Two 40 mm table-tennis balls serve as a robot's eyes, and they turn in a box behind its cardboard face. You are designing the floor of that box, which also carries the head.

Datum: the middle of the floor's front edge, which is glued to the back of the face. The ball axes are upright at x = ±20.5 mm, 10.5 mm back. Each ball turns on a 0.65 mm steel pin pushed up through the floor and fixed with hot glue. The box's end panels are 42 mm deep and stand on the floor with their outsides 87 mm apart.

Underneath, two posts hold up the head, about 55 g. Each spans x = 25 to 32.5 mm on its side and runs back from 21.5 mm. From the top of each rises a tab, 1.5 mm thick and 12 mm long, centred at x = ±28.75 mm and 31.5 mm back. These tabs set the head's position over the eye drive. Yearly need: 50.

The head weighs about 0.5 N and rests on two broad posts, so a plain sheet of 1.5 mm E-flute board is strong enough. It is cut by laser, which places pin holes and slots in one pass; their positions are what matters here.

The sheet is 87 x 42 mm, flush with the end panels. The pin holes are 1.1 mm. That is loose on a 0.65 mm pin, but the hot glue fills the gap and holds the pin upright.

Each post tab gets a slot of 1.7 x 12.2 mm. The 0.2 mm of play lets the head drop on by hand and still keeps it over the drive. Both slots lie wholly above their posts, so the card round them is supported and glued. The middle of the sheet stays whole. A slot there would have nothing to let through: the wire that turns the balls runs above the floor and leaves by the open back of the box.

CAD program (FreeCAD, mm):

```python
"""Eye box floor."""

import FreeCAD as App
import Part
from FreeCAD import Vector

BOARD = 1.5  # kraft E-flute board; the flutes between its two liners are drawn solid
FACE_Y = 1
BACK_Y = FACE_Y + BOARD
EYE_PITCH = 41
POST_X = 25
POST_PLIES = 5
KEY_X = POST_X + POST_PLIES * BOARD / 2
TAB_Y, TAB_L, TAB_PLAY = 34, 12, 0.2  # each post's middle ply has tabs, in slots that the post covers: they place the head over the servo
EYE_BACK = 10.5
BOX_W = 87
BOX_D = 42
PIN_HOLE = 1.1  # the smallest hole that the laser cuts in the board; glue fills it
slot = True

shelf = Part.makeBox(BOX_W, BOX_D, BOARD, Vector(-BOX_W / 2, 0, 0))
for x in (-EYE_PITCH / 2, EYE_PITCH / 2):
    shelf = shelf.cut(Part.makeCylinder(PIN_HOLE / 2, BOARD + 2, Vector(x, EYE_BACK, -1)))
if slot:
    slot_w, slot_l = BOARD + TAB_PLAY, TAB_L + TAB_PLAY
    for x in (-KEY_X, KEY_X):
        corner = Vector(x - slot_w / 2, TAB_Y - BACK_Y - slot_l / 2, -1)
        shelf = shelf.cut(Part.makeBox(slot_w, slot_l, BOARD + 2, corner))

result = shelf
Part.show(result)
```
